Background: a scale pickup's cab is a painted plastic shell, 0.95 mm thick, with an opening in its flat back wall. It needs glazing that goes in from inside after painting.

Datum: the middle of the opening's lower edge.

- Opening: 138 mm wide at the bottom and 126 mm at the top, 29 mm high, with 6 mm corners.
- A styling groove runs round the opening, its middle 3 mm outside the edge. It shows inside as a bead 0.25 mm high and about 2 mm wide, which starts 2 mm from the opening.
- No screws or holes in the painted wall.
- It must look like glass and bear a fingertip's push of 5 N.
- Sunlight and damp; 2,000 a year.

The wall is flat, so the window can be a flat blank. Clear PET sheet is tough, doesn't splinter when cut and needs no polishing. A steel-rule die cuts the whole outline in one stroke, which suits 2,000 a year better than a mould for clear plastic.

The pane overlaps the opening by 2 mm all round, and double-sided tape, 0.25 mm thick, goes there. That uses the land up to the bead, and the tape's thickness lifts the pane level with it. The sides need the overlap as much as top and bottom: if the pane ended in line with the opening there, one taped in 0.5 mm off centre would leave a slit about as wide, and no longer look like glass. With 2 mm, such a pane still overlaps by 1.5 mm. The corners are rounded to 8 mm.

Thickness is 0.8 mm. A fingertip in the middle bends a strip about 29 mm wide over the 29 mm height: 5 x 29 / 4 = 36 N mm on a section modulus of 3.1 mm³, or 12 MPa. PET bears several times that, and the sheet stays flat enough to reflect like glass.

CAD program (build123d, mm):

```python
"""Back window. It overlaps its opening all round, and is taped there.

x runs across the wall, y up it and z out of the cab; the middle of the opening's lower edge is at x = 0, y = 222.
"""

import math
from build123d import *

Z = Vector(0, 0, 1)
BACK_WINDOW = [(-69, 222, 6), (69, 222, 6), (63, 251, 6), (-63, 251, 6)]
PANE, PANE_LAP = 0.8, 2  # the windows are panes behind cut-outs


def sin(degrees):
    return math.sin(math.radians(degrees))


def tan(degrees):
    return math.tan(math.radians(degrees))


def bent(points, radii, closed=False):
    """The edges of a line through points, with its corners rounded."""
    edges, corners = [], []
    for k, (p, r) in enumerate(zip(points, radii)):
        if not r or not closed and k in (0, len(points) - 1):
            corners.append((p, None, p))
            continue
        a, b = (points[k - 1] - p).normalized(), (points[(k + 1) % len(points)] - p).normalized()
        half = a.get_angle(b) / 2
        corners.append((p + a * (r / tan(half)), p + (a + b).normalized() * (r / sin(half) - r), p + b * (r / tan(half))))
    for k, (start, middle, end) in enumerate(corners):
        if middle is not None:
            edges.append(Edge.make_three_point_arc(start, middle, end))
        following = corners[(k + 1) % len(corners)][0]
        if (closed or k + 1 < len(corners)) and (following - end).length > 1e-6:
            edges.append(Edge.make_line(end, following))
    return edges


def anticlockwise(corners):
    area = sum(a[0] * b[1] - b[0] * a[1] for a, b in zip(corners, [*corners[1:], corners[0]]))
    return list(corners) if area > 0 else list(corners)[::-1]


def outline(*corners):
    """A face through corners (u, v) or (u, v, radius)."""
    corners = anticlockwise(corners)
    return Face(Wire(bent([Vector(c[0], c[1]) for c in corners], [c[2] if len(c) > 2 else 0 for c in corners], True)))


def grown(corners, by):
    """The corners of an outline that lies further out by so much."""
    corners, out = anticlockwise(corners), []
    for k, c in enumerate(corners):
        p, before, after = (Vector(q[0], q[1]) for q in (c, corners[k - 1], corners[(k + 1) % len(corners)]))
        a, b = (p - before).normalized().cross(Z), (after - p).normalized().cross(Z)
        q = p + (a + b) * (by / (1 + a.dot(b)))
        out.append((q.X, q.Y, max(c[2] + by * math.copysign(1, a.cross(b).Z), 0.3) if len(c) > 2 and c[2] else 0))
    return out


def prism(plane, face, height, draft=0):
    """The face, drawn on plane, extruded by height (backward if negative) and narrowing by draft."""
    solid = Solid.extrude_taper(face, Z * abs(height), draft) if draft else Solid.extrude(face, Z * abs(height))
    return (solid.mirror(Plane.XY) if height < 0 else solid).moved(plane.location)


def pad(plane, face, height, draft=0, mode=Mode.ADD):
    add(prism(plane, face, height, draft), mode=mode)


with BuildPart() as glass:
    pad(Plane.XY, outline(*grown(BACK_WINDOW, PANE_LAP)), PANE)

result = glass.part
```
